A film carriage climbs a mast 1,650 mm and back at 71 mm/s, several times for each pallet. Four guide pieces hold it, two on each side, in upright steel channels.

What each one meets:
- A channel 31 mm wide, of bare, greased steel. Its inner wall lies 34 mm from the carriage's cheek.
- The cheek: 3 mm steel with two 6.6 mm holes, 40 mm apart along the travel and 2.5 mm to the rear of the channel's centre line. About 1 mm must stay for shims under the piece, to set side play.
- Up to 200 N across the channel, from the overhung film roll.
- The carriage enters the channels from their lower end, with the guides already on it.

The welded mast is not machined, so the guides must tolerate small errors. Dry, dusty halls. Replaceable on site. 480 a year.

A plain plastic block suits this better than rollers: it needs no bearings, and dust does little harm. Acetal slides well on greased steel and hardly swells with moisture.

The block is 30 mm wide in the 31 mm channel and 32.5 mm deep. With a 1 mm shim its end stays 0.5 mm off the inner wall. That play takes up the errors of a welded mast. One block thus guides in both directions.

It is 70 mm long. About 58 × 23 mm of its flank bears, so 200 N makes 0.15 MPa, little for acetal at 71 mm/s. The 6 mm corner radii lead it into the channel.

Two M6 threads, 22 mm deep and 2.5 mm off centre, match the cheek. An M6 × 20 screw reaches 16 mm into the plastic, enough for a soft thread. At 480 a year I mill the blocks from stock in two set-ups; a mould would not pay.

The part in CadQuery (millimetres):

```python
"""Slider, drawn lying down: its face against the shim is at z = 0 and it reaches down into the channel; x runs forward across the channel, y along the travel."""

import cadquery as cq

MAST_HALF = 115
RAIL, CHANNEL = 30, 31
CHANNEL_Y = MAST_HALF - RAIL
CARRIAGE_IN = 119
SLIDER_H = 70
SLIDER_R = 6
SLIDER_PLAY = 1
SLIDER_THREAD = 22
SHIM_T = 1
SLIDER_HOLES = [(-2.5, s * 20) for s in (-1, 1)]

slider = (  # its rounded corners lead it into the channel
    cq.Workplane("XY")
    .rect(CHANNEL - SLIDER_PLAY, SLIDER_H)
    .extrude(-(CARRIAGE_IN - SHIM_T - CHANNEL_Y - SLIDER_PLAY / 2))
    .edges("|Z")
    .fillet(SLIDER_R)
    .faces(">Z")
    .workplane(origin=(0, 0, 0))
    .pushPoints(SLIDER_HOLES)
    .hole(6, SLIDER_THREAD)
)

result = slider
```
